- Carries 400 A from a busbar to the fixed contact inside a vacuum switch, and passes through the vacuum wall.
- Datum: the terminal face, clamped to the busbar by an M8 screw entering up to 12 mm, at 8 N m.
- A steel cup end, 1 mm thick with a 23 mm hole, has its outer face at 8 mm. The stem is brazed to its inner face through a washer 27 × 23 × 0.1 mm.
- The contact's back is at 51.3 mm, behind 0.1 mm of filler: a 17 mm land with a central recess 9 mm across and 1.5 mm deep.
- A getter ring of 34 mm bore surrounds the stem inside the cup. From 45 mm on, a floating shield of 38 mm bore does; stay 5 mm clear of it.
- Closing pushes 300 N along the axis. Impulse 60 kV; silver-copper brazing at 820 °C.
- Yearly need: 20,000.

Low loss and a clean vacuum call for oxygen-free copper. The part is round and stepped, so it is turned from bar.

A 27 mm body forms the shoulder that seats inside the cup. The 22.9 mm seat fills the cup's hole with 0.1 mm for filler and stands 2 mm out of it. There the diameter steps down to 22 mm, which stops the filler from running to the terminal.

The inner end is 22 mm across and backs the whole contact land, so the 300 N goes straight through. It clears the shield by 8 mm. A spigot, 8.9 × 1.5 mm, centres the contact. Live edges have 2 mm radii.

The M8 thread is 14 mm deep in a blind hole, so the vacuum wall stays whole. The terminal face carries 1.4 A/mm². Two flats, 18.95 mm across, are only 4 mm long and take no ordinary spanner. The face's friction on the busbar holds the stem instead: at 8 N m the screw pulls about 5 kN, and with a friction of 0.15 the face resists nearly 6 N m, while the thread turns the stem with about 4 N m.

CAD program (FreeCAD, mm):

```python
"""Fixed stem."""

import FreeCAD as App
import Part
from FreeCAD import Vector
from math import radians, tan

CERAMIC_L = 64
CUP_L = 25
CUP_T = 1
SEAL_T = 0.3
FOIL_T = 0.1  # of the braze washers at the shoulder and behind the contact
BRAZE_GAP = 0.1  # on the diameter of a brazed seat
FIXED_D, FIXED_OUT, FIXED_AF, FIXED_FLAT_L = 22, 8, 19, 4
FIXED_SEAT, BAND_L = 23, 2  # the brazed seat stands out of the cup, and its step stops the filler
FLAT_PLAY = 0.05  # of the flats, under their nominal width
FIXED_THREAD = (8, 1.25, 14)  # M8 for the busbar, 8 N m
PILOT_PITCHES, DRILL_POINT = 3, 140  # drilled beyond the thread
MOUTH, EDGE = 0.3, 0.3  # chamfer on the thread's mouth; broken edges
BODY_D, BODY_L, BODY_R = 27, 25, 2  # the fixed stem's thick part inside its cup; the radius of the live edges
HEAD_D = 22  # the end that backs the contact
CONTACT_T = 6
RECESS_D, RECESS_DEPTH = 9, 1.5  # centres it on the stem's spigot
AT_GAP = 40  # where the contacts meet; AT_ places count from the ceramic's far end toward the terminal
AT_FIXED_END = CERAMIC_L + SEAL_T + CUP_L
AT_FIXED_HEAD = AT_GAP + CONTACT_T + FOIL_T
AT_FIXED_SHOULDER = AT_FIXED_END - CUP_T - FOIL_T
SPIGOT = (RECESS_D - BRAZE_GAP, RECESS_DEPTH, EDGE)
FIXED_STEM = dict(af=FIXED_AF - FLAT_PLAY, flat_l=FIXED_FLAT_L, thread=FIXED_THREAD, steps=[
    (FIXED_D, FIXED_OUT - BAND_L, 0), (FIXED_SEAT - BRAZE_GAP, BAND_L + CUP_T + FOIL_T, 0), (BODY_D, BODY_L, BODY_R),
    (HEAD_D, AT_FIXED_SHOULDER - BODY_L - AT_FIXED_HEAD, BODY_R), SPIGOT])


def stem(steps, af, flat_l, thread):
    size, pitch, depth = thread
    pilot_r, pilot_l = (size - pitch) / 2, depth + PILOT_PITCHES * pitch
    parts = []
    end = 0
    for d, length, radius in steps:
        part = Part.makeCylinder(d / 2, length, Vector(0, 0, end))
        if radius:
            part = part.makeFillet(radius, [max(part.Edges, key=lambda e: e.CenterOfMass.z)])
        parts.append(part)
        end += length
    rod = parts[0].multiFuse(parts[1:]).removeSplitter()
    rod = rod.makeChamfer(EDGE, [min(rod.Edges, key=lambda e: e.CenterOfMass.z)])
    for x in (af / 2, -af / 2 - HEAD_D):
        rod = rod.cut(Part.makeBox(HEAD_D, HEAD_D, flat_l, Vector(x, -HEAD_D / 2, 0)))
    rod = rod.cut(Part.makeCylinder(size / 2, depth))
    rod = rod.cut(Part.makeCone(size / 2 + MOUTH, size / 2, MOUTH))
    rod = rod.cut(Part.makeCylinder(pilot_r, pilot_l))
    rod = rod.cut(Part.makeCone(pilot_r, 0, pilot_r / tan(radians(DRILL_POINT / 2)), Vector(0, 0, pilot_l)))
    return rod


result = stem(**FIXED_STEM)
Part.show(result)
```
